Two welded stainless frames stand side by side and are pulled together by M8 bolts. On one side each bolt crosses a 40 x 40 mm square tube with 2 mm walls, square to its face. Tightening the nut would squeeze that tube flat, so we need a part that carries the clamping force past it.

Measured from the plane where the frames meet, the near wall lies from 0 to 2 mm and has a 9 mm hole for the bolt. The far wall lies from 38 to 40 mm. You may open it up to 20 mm in diameter. The nut, 13 mm across flats, is tightened at 40 mm.

Each bolt is tightened to 10 kN, far more than the joint sees in service. The frames are welded before this part goes in, and most of the bolts' places can then no longer be reached from inside the tubes. The station is used in a clean room and must not rust. Five per station, 100 a year.

A spacer between the two walls couldn't be put into most of these tubes once they are welded. This sleeve goes in through the far wall instead and bears on the inside of the near one. It is 38 mm long, so its outer end lies flush at 40 mm and the nut presses on it, not on the tube.

The bore is 8.5 mm for the M8 bolt and the outside 14 mm. Chamfers of 0.5 mm help it into the hole and leave end faces of 13 mm, as wide as the nut. On the near wall it rests on a ring round the 9 mm hole: 10,000 N / 69 mm² = 145 MPa. The tightest place is under the nut, whose round bearing face may be only 11.6 mm wide: 10,000 N / 49 mm² = 204 MPa, just below the yield of annealed stainless, about 210 MPa.

It is turned from 303 bar, which cuts freely. That grade welds badly, but nothing here is welded to it. Passivating keeps it from rusting.

CAD program (CadQuery, mm):

```python
"""Bay sleeve. z = 0 is its outer end, under the nut, 40 mm from the plane where the frames meet; z points away from that plane."""

import cadquery as cq

TUBE_WALL = 2
SLEEVE_D, SLEEVE_BORE = 14, 8.5
BAY_TUBE = 40

tube_width = BAY_TUBE

result = (
    cq.Workplane("XY", origin=(0, 0, TUBE_WALL - tube_width))
    .circle(SLEEVE_D / 2)
    .extrude(tube_width - TUBE_WALL)
    .edges("%CIRCLE")
    .chamfer(0.5)
    .faces(">Z")
    .workplane(origin=(0, 0, 0))
    .hole(SLEEVE_BORE)
)
```
